The front of a furnace stand is a 1000 mm opening between two posts, closed by a pair of doors that meet in the middle, and this is the left one, 12 a year. It turns through 105 degrees on two 6 mm pivots, 13 mm from the left post's side face and 10 mm behind the stand's front, between washers at 150.6 and 1503.4 mm above the floor; shut, its face is flush with the posts and its back meets a stop 20 mm behind the front. A stay is pivoted under its top edge by an M5 screw from below, 170 mm from the pivot axis and 10 mm behind the front, and its free edge carries a 3 mm strip behind which the right door latches, so it needs no latch of its own.

The door only guards and carries itself, so I fold it from 1.5 mm 5052 aluminium as a shallow tray, about 3 kg. It is 495 mm wide, which leaves 4 mm at the post and 1 mm to the middle. At 1352.8 mm high it fits between the washers, and its 20 mm flanges reach the stop.

The hinge edge must turn past the post. If it stood 10 mm from the pivot, its front corner, with a 3 mm outside bend, would reach 7 x √2 + 3 = 12.9 mm, only 0.1 mm inside the 13 mm available. That is too little: the 6.3 mm holes let the door shift 0.15 mm on its pivots, and the paint on door and post takes about 0.1 mm more, so it would scrape the post. The hinge edge therefore stands 9 mm from the pivot. The corner reaches √(6² + 7²) + 3 = 12.2 mm and clears the post by 0.8 mm. A sharp corner would reach 13.5 mm and strike.

The top and bottom flanges have 6.3 mm holes for the pivots. The stay's screw needs more thread than the sheet offers, since 1.5 mm holds less than two turns of M5. A 6.4 mm hole in the top flange therefore takes a pressed-in nut.

CAD program (FreeCAD, mm):

```python
"""Left door. The right one has the latch.

The origin is on its front face, halfway up and 248 from the free edge; z runs to the stand's back and y down, so the top flange is at -y.
BACK and UP below are the program's own y and z, not the stand's.
"""

import FreeCAD as App
import Part
from FreeCAD import Vector

BACK = Vector(0, 1, 0)
UP = Vector(0, 0, 1)
CLINCH_HOLE = 6.4  # for self-clinching nuts M5
STAND_W = 1100
STAND_H = 1560
TUBE = 50
BAY_W = STAND_W - 2 * TUBE
BAY_TOP = STAND_H - TUBE
PANEL_T = 1.5
PANEL_DEPTH = 20
LUG_T = 5
WASHER_T = 1.6
PIVOT_IN = 10
DOOR_GAP, DOOR_LUG_Z = 3, 144
DOOR_W = BAY_W / 2 - DOOR_GAP - 1
HINGE_TRIM = 1  # off the hinge edge, so that its corner clears the post as the door turns
DOOR_H = BAY_TOP - DOOR_LUG_Z - 2 * (LUG_T + WASHER_T)
STAY_ARM = 170


def drill(shape, d, start, way, depth):
    return shape.cut(Part.makeCylinder(d / 2, depth, start, way))


def round_block(w, length, h, r):
    """A block on z = 0, centred in x and y, with its two bottom edges along y rounded."""
    block = Part.makeBox(w, length, h, Vector(-w / 2, -length / 2, 0))
    edges = [e for e in block.Edges
             if abs(e.CenterOfMass.z) < 1e-6 and abs(abs(e.CenterOfMass.x) - w / 2) < 1e-6]
    return block.makeFillet(r, edges)


def fold(w, length, depth, t, r):
    """Sheet of thickness t along y, its two sides folded up with the inside radius r."""
    inside = round_block(w - 2 * t, length, depth, r).translated(Vector(0, 0, t))
    return round_block(w, length, depth, r + t).cut(inside)


def pan(w, h, depth, t, r=None):
    """A sheet on z = 0 with four edges folded up, and relieved corners."""
    r = r or t
    relief = r + t + 0.5
    ends = fold(h, w - 2 * relief, depth, t, r).rotated(Vector(0, 0, 0), UP, 90)
    sides = fold(w, h - 2 * relief, depth, t, r)
    return ends.fuse(sides).removeSplitter()


side = -1
width = DOOR_W
height = DOOR_H
hinge_side = side
stay_side = -1

door = pan(width - HINGE_TRIM, height, PANEL_DEPTH, PANEL_T)
door = door.translated(Vector(-hinge_side * HINGE_TRIM / 2, 0, 0))  # the free edge stays in its place
door = drill(door, 6.3, Vector(hinge_side * (width / 2 - PIVOT_IN), -height / 2, PIVOT_IN), BACK, height)
door = drill(door, CLINCH_HOLE, Vector(hinge_side * (width / 2 - PIVOT_IN - STAY_ARM), stay_side * height / 2, PIVOT_IN),
             Vector(0, -stay_side, 0), PANEL_T)

result = door
Part.show(result)
```
